In a simulator's leg, a motor drives a parallel ball screw by belt. This part joins belt case, screw housing and motor. Datum: screw axis on the case's rim; x toward the motor.

- Case below: 88 mm radius round the screw, sides at y = ±88, end at x = 264, wall 20 mm. M8 screws at (−55, ±55), (60, ±78), (254, ±40); 8 mm dowels at (20, ±78).
- Housing above: 150 mm flange, 80 mm pilot, M10 threads at 55 mm radius on both axes. Thrust 24 kN either way.
- Motor above: axis at x = 176, 114.3 mm pilot, four 13.5 mm holes on a 200 mm circle, at 45°. It slides ±3 mm along x and is changed from above.
- Belt-setting posts: 10 mm stems at (74, ±78).
- Covers and a switch box, 10 mm above the rim: M5 in the sides at x = 40 and 210; M4 in the end at y = ±5.5.
- 60 a year.

Two shafts must stay parallel while one of them slides, so I mill everything into one 20 mm plate of 6061-T6 with the case's outline.

A push from the leg goes from the housing's flange, 75 mm in radius, onto the case wall, which begins at 68 mm and is missing only on the motor's side. A pull hangs on four M10 screws at 6 kN each. Their counterbores leave 9.5 mm of plate under the heads.

The motor's pilot and bolt holes are slots with 6 mm between centres. T-head bolts lie captive in pockets 8.5 mm deep on the underside, so the motor comes off by its nuts alone and the case stays shut.

Pockets, slots, bores and counterbores are all cut from below in one set-up. The edge threads follow in a jig.

CAD program (build123d, mm):

```python
"""Motor plate."""

import math
from build123d import *

CORE = {3: 2.5, 4: 3.3, 5: 4.2, 6: 5, 8: 6.8, 10: 8.5, 12: 10.2}
CLEAR = {3: 3.4, 4: 4.5, 5: 5.5, 6: 6.6, 8: 9, 10: 11, 12: 13}
CBORE = {8: (14, 8.5), 10: (17, 10.5)}  # diameter, depth
DOWEL_D = 8
DOWEL_HOLE = 11
YOKE_REACH = 86
MOTOR_X = 176
MOTOR_W = 176
MOTOR_PILOT = 114.3
MOTOR_PCD = 200
MOTOR_BOLTS = [(x * MOTOR_PCD / math.sqrt(8), y * MOTOR_PCD / math.sqrt(8)) for x in (-1, 1) for y in (-1, 1)]
TENSION = 3  # the motor slides so far each way
JACKS = [(74, -78), (74, 78)]
JACK_STEM = 10
TEE_L = 26
TEE_W = 12
TEE_H = 8
TEE_POCKET, TEE_CORNER, TEE_SUNK = (TEE_W + 2 * TENSION + 6, TEE_L + 0.6), 3, TEE_H + 0.5
CASE_H = 72
CASE_WALL = 20
CASE_CORNER = 12
PLATE_T = 20
CASE_END = MOTOR_X + MOTOR_W / 2
CASE_RING = MOTOR_W / 2 - CASE_WALL / 2  # the middle of the wall
CASE_BOLTS = [(x, s * y) for x, y in ((-CASE_RING / math.sqrt(2), CASE_RING / math.sqrt(2)), (60, CASE_RING), (CASE_END - CASE_WALL / 2, 40)) for s in (-1, 1)]
CASE_DOWELS = [(20, -CASE_RING), (20, CASE_RING)]
PLATE_S = YOKE_REACH + CASE_H
HOUSING_PILOT = 80
HOUSING_BOLT_R, RING_BOLT_R = 55, 45
SIDE_SCREW_X = (40, 210)
EDGE_S = PLATE_S + PLATE_T / 2
SWITCH_BOX_SCREWS = (-5.5, 5.5)
DOWN = (Align.CENTER, Align.CENTER, Align.MAX)
FLIP = Rot(180, 0, 0)


def polar(r, angle):
    return r * math.cos(math.radians(angle)), r * math.sin(math.radians(angle))


HOUSING_BOLTS, RING_BOLTS = [[polar(r, a) for a in range(0, 360, 90)] for r in (HOUSING_BOLT_R, RING_BOLT_R)]


def radial(r, z, turn):
    """A place on a round face, its z pointing outward."""
    return Rot(0, 0, turn) * Pos(r, 0, z) * Rot(0, 90, 0)


def under(points, z):
    return [Pos(x, y, z) * FLIP for x, y in points]


def hole(d, depth):
    Cylinder(d / 2, depth, align=DOWN, mode=Mode.SUBTRACT)


def tapped(d, depth, drill=0):
    hole(d, depth)
    if drill:
        hole(CORE[d], drill)


def counterbored(d, through):
    hole(*CBORE[d])
    hole(CLEAR[d], through)


def case_outline(inset=0):
    """Round about the screw, square under the motor."""
    with BuildSketch() as outline:
        Rectangle(CASE_END - inset, MOTOR_W - 2 * inset, align=(Align.MIN, Align.CENTER))
        fillet(outline.vertices().group_by(Axis.X)[-1], CASE_CORNER)
        Circle(MOTOR_W / 2 - inset)
    return outline.sketch


SIDE_SCREWS = [Pos(x, s * MOTOR_W / 2, EDGE_S) * Rot(-90 * s, 0, 0) for s in (-1, 1) for x in SIDE_SCREW_X]
BOX_SCREWS = [Pos(0, y, 0) * radial(CASE_END, EDGE_S, 0) for y in SWITCH_BOX_SCREWS]
EDGE_TAPS = [((5, 11, 14), [Pos(0, 0, -PLATE_S) * at for at in SIDE_SCREWS]), ((4, 12, 15), [Pos(0, 0, -PLATE_S) * at for at in BOX_SCREWS])]

with BuildPart() as plate:
    extrude(case_outline(), PLATE_T)
    with BuildSketch():
        Circle(HOUSING_PILOT / 2)
        with Locations((MOTOR_X, 0)):
            SlotCenterToCenter(2 * TENSION, MOTOR_PILOT + 0.2)
            with Locations(*MOTOR_BOLTS):
                SlotCenterToCenter(2 * TENSION, CLEAR[12])
    extrude(amount=PLATE_T, mode=Mode.SUBTRACT)
    with BuildSketch():
        with Locations(*[(MOTOR_X + x, y) for x, y in MOTOR_BOLTS]):
            RectangleRounded(*TEE_POCKET, TEE_CORNER)
    extrude(amount=TEE_SUNK, mode=Mode.SUBTRACT)
    with Locations(*under(HOUSING_BOLTS, 0)):
        counterbored(10, PLATE_T)
    with Locations(*under(CASE_BOLTS, 0)):
        tapped(8, PLATE_T)
    with Locations(*under(CASE_DOWELS, 0)):
        hole(DOWEL_D, DOWEL_HOLE)
    with Locations(*under(JACKS, 0)):
        hole(JACK_STEM, PLATE_T)
    for tap, places in EDGE_TAPS:
        with Locations(*places):
            tapped(*tap)

result = plate.part
```
